Please design the cover for the left flank of a machine bed. It hides the frame and must come off for service. One per machine, 300 a year.

Distances are outward from the frame's side face, heights from the floor, and lengths from the machine's front. Five brackets stand at 520, 1470, 2420, 3370 and 4320 mm. Each offers a vertical pad, 30 mm out, with a screw at 750 mm height. Each also has a horizontal pad at 210 mm height, with a screw 78 mm out. The M5 screws come from the bracket side and have 3 mm of play.

A front corner cover ends at 250 mm and a rear panel begins at 4498 mm. Both have their flank 100 mm out. A moving gantry foot reaches 17 mm out, and its hood passes at 880 mm height. Expect dust, sparks and people leaning on it.

At 4246 mm long, a flat sheet would drum and wave. The cover gets its stiffness from folds along both edges, so 2 mm DC01 is enough. It is laser-cut, bent and painted, and weighs about 45 kg, a lift for two people.

The flank stands 100 mm out, in line with its neighbours. Below, a 33 mm flange turns inward and sits on the horizontal pads. Above, the sheet rolls over a 35 mm radius, which is kind to people leaning on it. It runs 70 mm inward and turns down 30 mm against the vertical pads. That lip stays 13 mm clear of the gantry foot.

The other long bends have an 8 mm outer radius.

The screws arrive from the bracket side, and nobody can reach inside the cover to hold a nut. So lip and flange have ten 6.4 mm holes for pressed-in M5 nuts. No fastener shows on the flank.

The model, in build123d:

```python
"""Left skirt, drawn on the right and mirrored.

x is measured from the machine's middle: the frame's left side face is at x = -1060, and the flank 100 further out at -1160.
y is measured from the machine's front, z from the floor.
"""

from build123d import *

SHEET = 2
LONG_BEND = 8
CLINCH_HOLE = {4: 5.4, 5: 6.4}


def grid(us, vs):
    return [(u, v) for u in us for v in vs]


def row(count, pitch, middle=0):
    return [middle + (k - (count - 1) / 2) * pitch for k in range(count)]


FLANK_X, SKIRT_LIP_X, SKIRT_Y, SKIRT_Z, SKIRT_R = 1160, 1090, (252, 4498), (210, 770), 35
SKIRT_BRACKET_Y = row(5, 950, 2420)
SKIRT_SCREW_X = 1138
SKIRT_SCREW_Z = 750
ADD = Mode.ADD
CUT = Mode.SUBTRACT
WAY = {"+x": (1, 0, 0), "-x": (-1, 0, 0), "+y": (0, 1, 0), "-y": (0, -1, 0), "+z": (0, 0, 1), "-z": (0, 0, -1)}
RIGHT_OF = {"+x": "+y", "-x": "-y", "+y": "-x", "-y": "+x", "+z": "+x", "-z": "+x"}


def on(way, level, spots):
    """Places on a face that looks this way."""
    return [Location(Plane({"x": (level, u, v), "y": (u, level, v), "z": (u, v, level)}[way[1]], WAY[RIGHT_OF[way]], WAY[way])) for u, v in spots]


def outline(corners):
    """A sketch through corners (u, v) or (u, v, radius)."""
    with BuildSketch() as sketch:
        Polygon(*[c[:2] for c in corners], align=None)
        for u, v, radius in [c for c in corners if len(c) == 3 and c[2]]:
            fillet(sketch.vertices().sort_by_distance((u, v, 0))[0], radius)
    return sketch.sketch


def prism(axis, span, corners, mode=ADD):
    plane = {"x": Plane.YZ.offset(span[0]), "y": Plane.XZ.offset(-span[0]), "z": Plane.XY.offset(span[0])}[axis]
    extrude(plane * outline(corners), span[1] - span[0], dir=WAY["+" + axis], mode=mode)


def folded(axis, span, path, thick=SHEET):
    """Bent sheet. The path is one face, with the metal on its left; a third number is a bend's outer radius (else two thicknesses)."""
    spots = [Vector(*c[:2]) for c in path]
    lefts = [Vector(0, 0, 1).cross(b - a).normalized() for a, b in zip(spots, spots[1:])]
    near, far = [], []
    for corner, spot, before, after in zip(path, spots, lefts[:1] + lefts, lefts + lefts[-1:]):
        outer, turn = corner[2] if len(corner) == 3 else 2 * thick, before.cross(after).Z
        radii = (0, 0) if abs(turn) < 1e-6 else (outer, outer - thick) if turn > 0 else (outer - thick, outer)
        back = spot + (before + after) * (thick / (1 + before.dot(after)))
        near.append((spot.X, spot.Y, radii[0]))
        far.append((back.X, back.Y, radii[1]))
    prism(axis, span, near + far[::-1])


def holes(places, across, deep):
    with Locations(*places):
        Cylinder(across / 2, deep, align=(Align.CENTER, Align.CENTER, Align.MAX), mode=CUT)


def skirt():
    low, top = SKIRT_Z
    with BuildPart() as p:
        folded("y", SKIRT_Y, [(FLANK_X - 33, low), (FLANK_X, low, LONG_BEND), (FLANK_X, top, SKIRT_R), (SKIRT_LIP_X, top, LONG_BEND), (SKIRT_LIP_X, top - 30)])
        holes(on("-x", SKIRT_LIP_X, grid(SKIRT_BRACKET_Y, [SKIRT_SCREW_Z])) + on("-z", low, grid([SKIRT_SCREW_X], SKIRT_BRACKET_Y)), CLINCH_HOLE[5], SHEET)
    return p.part


part = skirt()

with BuildPart() as p:
    add(part)
    mirror(about=Plane.YZ, mode=Mode.REPLACE)

result = p.part
```
